A light sensor watches how low a loop of strip hangs before it enters a machine. It clamps on an upright post, and the fitter sets its height to suit the strip. Design the post.

- Foot: a horizontal steel arm, 25 mm square, with an M10 thread right through from top to bottom.
- Sensor: 25 g, with a clamp for a 10 mm round post, 28 mm high. Its middle must be settable anywhere from 20 to 280 mm above the arm, and turned to any angle.
- Room: nothing may stand more than 400 mm above the arm.
- People pass close by: allow a 50 N knock at the top.
- Indoor factory air; no rust and no repainting.
- One per machine, 100 a year.

The sensor's clamp fixes the diameter at 10 mm, and a plain round post lets it slide and turn freely. So the post is bright rod, cut to 332 mm, chamfered at both ends, with 14 mm of M10 thread at one end.

It screws 12.5 mm into the arm and stands 319.5 mm above it. The sensor at its highest setting still has the whole clamp on the rod.

The last 1.5 mm of thread stays outside the arm and is the weakest section, with a core of about 8.2 mm. A 50 N knock at the top gives 50 × 319.5 / 53 mm³ = 300 MPa there. Mild steel yields at 235 MPa and would stay bent, so I use 42CrMo4.

A 10 µm nickel plating keeps rust off and is thin enough for the clamp to slide over. The thread is plated too: threadlocker does not harden in open air, so it would not protect the short piece above the arm. The plating adds 40 µm to the thread's pitch diameter, so the thread is cut to 6e, which leaves 67 µm for it. Threadlocker inside the arm holds the rod at its depth.

The model, in FreeCAD:

```python
"""Infeed rod. z = 0 is its threaded lower end, 12.5 mm below the top of the arm."""

import FreeCAD as App
import Part
from FreeCAD import Vector


def extent(span):
    return span[1] - span[0]


ARM_Z = 276
ROD_D = 10
INFEED_ROD_Z = (ARM_Z, 608)

z = INFEED_ROD_Z

rod = Part.makeCylinder(ROD_D / 2, extent(z))
result = rod.makeChamfer(0.5, [e for e in rod.Edges if isinstance(e.Curve, Part.Circle)])

Part.show(result)
```
